This is the rear left corner post of a welded cabinet frame, and the cabinet's door hangs on it. One per cabinet, 120 a year.

Heights are from the deck on which the post stands. Cross rails of 25 mm square steel tube lie against its front face, from 0 to 25 mm and from 829.5 to 854.5 mm, where the post must end. All panels are fixed with M4 screws and must lie flat on the post:
- side panel, on the left face: 21 and 34 mm
- rear wall, on the rear face: 51, 373 and 809 mm
- two hinges, over the rear wall: 158 and 188 mm, 698 and 728 mm
- two shelves, against the front face: 298 and 558 mm, with screws that can only be driven from behind

If somebody forces the open door, the upper hinge pulls with up to 540 N in any horizontal direction. Indoor use.

The post matches the rails it is welded to: 25 x 25 x 1.5 mm tube in S235, sawn to 854.5 mm. It is drilled after welding, so heat can't move the holes, and then coated.

For the hinge I take the post as pinned at both ends: 540 x 713 x 141 / 854 = 64 N m. Pulled toward a corner, the tube with a hole in its rear wall sees about 105 MPa. S235 yields at 235.

A wall of 1.5 mm holds only about two turns of an M4 thread, so side panel, rear wall and hinges get rivet nuts. Their nine holes are 6 mm and countersunk to 7, which lets the heads lie flush and the panels flat.

The shelf screws go in from behind. A 12 mm hole in the rear wall lets the head in, and it bears inside the front wall on a 5.5 mm hole. That hole leaves play for welding errors.

CAD program (CadQuery, mm):

```python
"""Hinge post."""

import cadquery as cq

PANEL_T = 1.5
SHEET_T = 2
PLATE_T = 3
TUBE, TUBE_WALL, TUBE_R = 25, 1.5, 3  # upright frame
FLOAT = 5.5
RIVET_D, RIVET_RIM = 6, 7  # M4 rivet nuts: hole, rim of the flush ones
KEY_HOLE = 12  # lets a screw into a tube, to bear on its far wall
FRAME_TOP = 1250
SIDE_SCREW_Z = (388, 401)
ROOF_Z = FRAME_TOP - SHEET_T
RAIL_TOP = ROOF_Z - PANEL_T
POST_TOP = RAIL_TOP - TUBE
SHELF_Z = (680, 940)
SHELF_DROP = 15
WALL_SCREW_Z = (418, 740, 1176)
HINGE_HOLE = 15
HINGE_Z = (540, 1080)
DECK_Z = 364
DECK_TOP = DECK_Z + PLATE_T
SIDES = (1, -1)

POST_L = POST_TOP - DECK_TOP
LEFT_NUTS = [(z - DECK_TOP, 0) for z in SIDE_SCREW_Z]
WALL_NUTS = [(z - DECK_TOP, 0) for z in WALL_SCREW_Z]
SHELF_SCREWS = [(z - SHELF_DROP - DECK_TOP, 0) for z in SHELF_Z]
HINGE_NUTS = [(z + s * HINGE_HOLE - DECK_TOP, 0) for z in HINGE_Z for s in SIDES]

bore = (
    cq.Workplane("XY")
    .rect(TUBE - 2 * TUBE_WALL, TUBE - 2 * TUBE_WALL)
    .extrude(POST_L)
    .edges("|Z")
    .fillet(TUBE_R - TUBE_WALL)
)
post = cq.Workplane("XY").rect(TUBE, TUBE).extrude(POST_L).edges("|Z").fillet(TUBE_R).cut(bore)

left = cq.Workplane("ZY", origin=(-TUBE / 2, 0, 0))
back = cq.Workplane("ZX", origin=(0, TUBE / 2, 0))

result = (
    post.copyWorkplane(left)
    .pushPoints(LEFT_NUTS)
    .cskHole(RIVET_D, RIVET_RIM, 90, depth=5)
    .copyWorkplane(back)
    .pushPoints(WALL_NUTS + HINGE_NUTS)
    .cskHole(RIVET_D, RIVET_RIM, 90, depth=5)
    .copyWorkplane(back)
    .pushPoints(SHELF_SCREWS)
    .hole(FLOAT, TUBE + 1)
    .copyWorkplane(back)
    .pushPoints(SHELF_SCREWS)
    .hole(KEY_HOLE, 5)
)
```
